- Closes the connector box of a robot's base and carries everything that plugs in there.
- Datum: the centre of the box's face, x right and y up, seen from outside.
- Box: outside 300 × 204 mm, with a 1 mm bevel round its face; opening 254 × 158 mm; six M6 threads at x = −138, 0, 138 and y = ±90.
- Two sockets, one for 400 V power and one for signals: body 108 × 34 mm, flange 140 × 43 mm, four M4 screws on 130 × 32 mm.
- Air fitting: M16 × 1.5, 22 mm hexagon.
- Battery board, 84 × 56 mm, four M3 screws on 74 × 46 mm. It stays outside, away from the 400 V contacts, under a 94 × 78 mm cover with two M4 screws 90 mm apart. Its lead passes inside through a 10 mm grommet.
- An M6 earth screw inside must touch bare metal.
- Load: plugs pushed and pulled by hand. Indoors, dusty.
- 100 a year.

The plate is flat and full of openings, so I laser-cut it from 5052 aluminium and tap it in a jig. The core holes of the M3 and M4 threads, 2.5 and 3.3 mm, are too small to laser-cut cleanly through 6 mm, so they are drilled in the same jig. The plate measures 298 × 202 mm and ends where the box's bevel begins.

Thickness comes from the threads. At 6 mm the M4 socket screws get eight turns and the air fitting four, so nobody has to hold nuts inside a box full of cables.

Both sockets sit to the right at x = 40, at y = −52 and 8. That leaves 17 mm between their flanges. The windows are 112 × 36 mm, which clears the bodies by 2 mm at the ends and 1 mm along the sides. The left side is free for the board, centred at (−86, 36), with the air inlet below it at (−86, −52). The board's lead hole lies just below the board's edge, so one cover hides both.

The plate is painted, with the earth point at (90, 60) masked.

The part in CadQuery (millimetres):

```python
"""Connector plate."""

import cadquery as cq

CLEAR = {3: 3.4, 4: 4.5, 5: 5.5, 6: 6.6, 8: 9, 10: 11, 12: 13.5, 16: 17.5, 20: 22}
BOX_W = 300
BOX_H = 204
PANEL_T, SOCKET_X, SOCKET_Y, AIR_AT = 6, 40, (-52, 8), (-86, -52)
BOARD_AT = (-86, 36)
BOARD_HOLES = (74, 46)
BOARD_PLUG = (28, -8)
CELL_COVER_AT = (-86, 30)
CELL_COVER_W = 78
CELL_EAR_R = 6
BOARD_LEAD_AT, LEAD_GROMMET_D = (BOARD_AT[0] + BOARD_PLUG[0], 2), 10


def corners(length, width, centre=(0, 0)):
    return [(centre[0] + a * length / 2, centre[1] + b * width / 2) for a, b in ((-1, -1), (1, -1), (1, 1), (-1, 1))]


PANEL_SCREWS = [(x, y) for x in (-138, 0, 138) for y in (-90, 90)]
PANEL_WINDOWS = (  # for bulkhead housings of size 24B
    cq.Workplane("XY")
    .pushPoints([(SOCKET_X, y) for y in SOCKET_Y])
    .rect(112, 36)
    .extrude(PANEL_T)
    .edges("|Z")
    .fillet(3)
)
SOCKET_SCREWS = [p for y in SOCKET_Y for p in corners(130, 32, (SOCKET_X, y))]
BOARD_SCREWS, EARTH_AT = corners(*BOARD_HOLES, BOARD_AT), (90, 60)
CELL_EARS = CELL_COVER_W / 2 + CELL_EAR_R
CELL_COVER_SCREWS = [(CELL_COVER_AT[0], CELL_COVER_AT[1] + side * CELL_EARS) for side in (1, -1)]

result = (
    cq.Workplane("XY")
    .rect(BOX_W - 2, BOX_H - 2)
    .extrude(PANEL_T)
    .edges("|Z")
    .fillet(13)
    .cut(PANEL_WINDOWS)
    .faces(">Z")
    .workplane(origin=(0, 0, PANEL_T))
    .pushPoints(PANEL_SCREWS).hole(CLEAR[6])  # M6 clearance
    .pushPoints(SOCKET_SCREWS).hole(4)  # socket screw
    .pushPoints(BOARD_SCREWS).hole(3)  # board screw
    .pushPoints([AIR_AT]).hole(16)  # air inlet
    .pushPoints([EARTH_AT]).hole(6)  # earth screw
    .pushPoints(CELL_COVER_SCREWS).hole(4)  # cell cover screw
    .pushPoints([BOARD_LEAD_AT]).hole(LEAD_GROMMET_D)  # lead hole
)
```
